- Stops air from leaking back round the inlet of a window robot's suction fan.
- It lies between two flat plastic faces 1.4 mm apart, centred on the fan's axis.
- Lower face: the top of a round collar, only 1.5 mm wide, from 79.3 to 82.3 mm diameter.
- Upper face: the flange of the fan's inlet ring, flat out to 94 mm. Six ribs under it reach out to 78.9 mm and go down into the collar.
- Pressure across it: 3 kPa.
- The gap can vary by a few tenths of a millimetre, and the screws that close it lie outside the collar.
- The inlet ring is lowered in from above, so the piece has to stay on it meanwhile.
- Damp air; 30,000 a year.

Two moulded faces never meet evenly all round, so the seal has to be soft and thicker than the gap. Closed-cell foam 2 mm thick is squeezed to 1.4 mm, by 30%. That leaves it pressed even where the gap opens by a few tenths, and asks little force of the screws. Closed cells don't soak up the damp air.

A flat ring is all the job needs, so it is cut from self-adhesive sheet on a steel-rule die. The adhesive holds it on the inlet ring while that is lowered in.

The hole is 79 mm, which just passes the six ribs, so they centre the ring as it is stuck on. The outside is 86 mm. It covers the collar's narrow land with almost 2 mm to spare outward and still lies on the flange.

The part in OpenSCAD (millimetres):

```openscad
// Fan gasket.

$fn = 192;

GASKET_T = 2;
COLLAR_D = 82.6;
COLLAR_BORE = 79;

eps = 0.01;

module disc(d) {
    circle(d = d);
}

module fan_gasket_outline() {
    difference() {
        disc(COLLAR_D + 3.4);
        disc(COLLAR_BORE);
    }
}

linear_extrude(height = GASKET_T)
    fan_gasket_outline();
```
